Design the centre of a small transport wheel for a floor-cleaning machine, rolled over door sills and up steps.

1. Two 608 bearings (8 × 22 × 7) sit inside, their outer faces 24 mm apart and flush with the wheel's sides. A spacer 11 mm across and 10 mm long lies between their inner rings.
2. A rubber tyre, 76 mm across and 24 mm wide, is cured directly round the part at about 170 °C. It must not creep round or slide off sideways.
3. Load is 170 N standing and 500 N on a step.
4. It meets water and detergent daily.
5. 24,000 are needed a year.

The part is of unfilled PBT. That melts near 225 °C, so it survives the tyre's cure at 170 °C, provided that the tyre's mould fills the seats and the pockets between the ribs: the plastic is soft by then, and the rubber's pressure would crush an empty rim. It moulds to shape in one shot.

The bearing seats are 21.91 mm across and 7 mm deep, which gives the 22 mm rings a light press of 0.09 mm while the part is dry. PBT swells by about 0.1%, or 0.02 mm on the seat, so 0.07 mm of the press stays. PA6 would not keep it: in room air it swells by about 0.6%, which opens the seat by 0.13 mm, and daily water opens it further, so the rings would come loose and wear their seats. A shoulder 10 mm wide between the bearings sets their distance to match the spacer. Its 20 mm bore clears the spacer.

The rim is 42 mm across. From its middle a flange 3 mm thick stands 3 mm out into the rubber, so the tyre cannot slide off sideways; against creep there is only the bond formed in curing, and for that the rim is coated with a bonding agent for PBT and the tyre's rubber before it goes into the tyre's mould.

Between seat and rim there is only a 2.4 mm web, with eight ribs 2.2 mm wide on each face. That keeps the sections thin and close in thickness, so the seats shrink evenly. The shape is the same on both sides of the parting plane, so the wheel fits either way round.

The model, in FreeCAD:

```python
"""Wheel hub, of unfilled PBT. Its rim is coated with a bonding agent before the tyre is cured round it."""

import math

import FreeCAD as App
import Part
from FreeCAD import Vector

DRAFT = 1.0
WHEEL_W = 24
WHEEL_HUB_D = 42


def tan(angle):
    return math.tan(math.radians(angle))


def bar(a, b, width, end):
    """A rib from a to b, between z = 0 and end, that narrows by its draft on all four sides."""
    run = Vector(*b) - Vector(*a)
    length, side, height = run.Length, width / 2, abs(end)
    inset = height * tan(DRAFT)
    rib = Part.makeWedge(0, 0, -side, -side + inset, inset, length, height, side, side - inset, length - inset)
    rib.rotate(Vector(0, 0, 0), Vector(1, 0, 0), math.copysign(90, end))
    rib.rotate(Vector(0, 0, 0), Vector(0, 0, 1), math.degrees(math.atan2(run.y, run.x)))
    rib.translate(Vector(*a))
    return rib


def turned(profile):
    """A profile of (radius, depth) corners, revolved about the z axis."""
    points = [Vector(x, 0, z) for x, z in profile]
    section = Part.Face(Part.makePolygon(points + points[:1]))
    return section.revolve(Vector(0, 0, 0), Vector(0, 0, 1), 360)


def around(count, solid):
    return [solid.rotated(Vector(0, 0, 0), Vector(0, 0, 1), 360 * k / count) for k in range(count)]


BEARING_GAP = 10  # between the two 608 bearings


def make_wheel_hub():
    r, half = WHEEL_HUB_D / 2, WHEEL_W / 2
    side = [(10.1, BEARING_GAP / 2), (10.955, BEARING_GAP / 2), (10.955, half), (13.3, half), (13.5, 1.2), (r - 2.4, 1.2), (r - 2.2, half - 1), (r - 0.2, half - 1), (r, 1.5), (r + 3, 1.5)]
    hub = turned([(10, 0), *side, *[(x, -z) for x, z in reversed(side)]])
    spokes = []
    for end in (half - 2, 2 - half):
        spokes += around(8, bar((13, 0, 0), (r - 2, 3.5, 0), 2.2, end))
    return hub.multiFuse(spokes).removeSplitter()


result = make_wheel_hub()
Part.show(result)
```
